A cast-resin current transformer has to sit low in a cabinet, in line with a copper bar that passes through its window. Design its support. Sizes are from the point below the window's centre; "outward" is toward the side wall.

- The transformer weighs 5.5 kg and is 112 mm high from foot to window centre. The bar's centre lies 120 mm above the frame's ledge.
- Foot 90 mm along the bar, 166 mm across it. Four M8 screws at 30 mm along and 70 mm across, either side of centre.
- Outward, the frame's ledge begins at 84 mm. Inward, an upright steel face stands at 106 mm, with its foot level with the ledge.
- An M8 screw for the transformer's earth lead, 67 mm along the bar and 70 mm inward.
- The floor sheet is only 5 mm below the ledge's top.
- Lorry transport: 1 g sideways.
- Damp outside air.
- 120 a year.

The bar's height leaves 120 - 112 = 8 mm between ledge and transformer, so a flat plate 8 mm thick brings the window into line without packing.

The plate is 212 mm across the bar. It rests 22 mm deep on the ledge and butts against the upright face on the other side, and it is welded at both. Along the bar it measures 134 mm: 47 mm on one side, just past the foot, and 87 mm on the other, to make room for the earth lead's screw clear of the foot.

All five holes are tapped M8. With 5 mm of space above the floor, an M8 nut of 6.8 mm wouldn't fit underneath, and nobody could hold it. The plate's 8 mm gives a thread as long as the screw is thick.

On the lorry the transformer pushes with 54 N at roughly 112 mm, or 6 N m, which is little for this plate. It is laser-cut from mild steel, drilled, tapped and hot-dipped with the frame, threads masked.

CAD program (build123d, mm):

```python
"""CT shelf."""

from build123d import *

FRAME_Y = 571
GAUGE = 28
T = 2
CAP_GASKET = (32, 24.4, 2)
THIN_SEAT = 1.6
EARTH_ENDS = (-100, 222)
CAP_H = 10
STUD_SPRING = (31.5, 16.3, 2, 2.3)  # disc spring in the side wall's bushing: outside, bore, thickness, height as fitted
INSULATOR_Y = 303
CT_WINDOW = (12, 32)
CT_HOLES = (60, 140)
SHELF_ENDS = (-87, 47)
SHELF_T = 8
SHELF_BOND = (-67, 70)
HEX = {5: (8, 3.5, 4.7), 8: (13, 5.3, 6.8), 10: (16, 6.4, 8.4), 12: (18, 7.5, 10.8), 16: (24, 10, 14.8)}
NUT16 = HEX[16][2]
CAP_STACK = CAP_GASKET[2] + CAP_H
TAIL_STACK = CAP_STACK + 2 * STUD_SPRING[3] + NUT16  # from the inner end of the porcelain in the side wall's bushing to the bar that the bushing holds
EARTH_BAR_Y = -(FRAME_Y + T + THIN_SEAT + EARTH_ENDS[0] - TAIL_STACK)
CT_Y = EARTH_BAR_Y + CT_WINDOW[0] / 2
CORNERS = [(-1, -1), (1, -1), (1, 1), (-1, 1)]


def four(across, along, u=0, v=0):
    return [(u + a * across / 2, v + b * along / 2) for a, b in CORNERS]


def rectangle(u0, v0, u1, v1):
    return Pos((u0 + u1) / 2, (v0 + v1) / 2) * Rectangle(abs(u1 - u0), abs(v1 - v0), mode=Mode.PRIVATE)


SHELF = (SHELF_ENDS[0], GAUGE - FRAME_Y - CT_Y, SHELF_ENDS[1], -INSULATOR_Y - GAUGE - CT_Y)
SHELF_HOLES = four(*CT_HOLES) + [SHELF_BOND]

with BuildPart() as shelf:
    with BuildSketch():
        add(rectangle(*SHELF))
        with Locations(*SHELF_HOLES):
            Circle(4, mode=Mode.SUBTRACT)  # M8
    extrude(amount=SHELF_T)

result = shelf.part
```
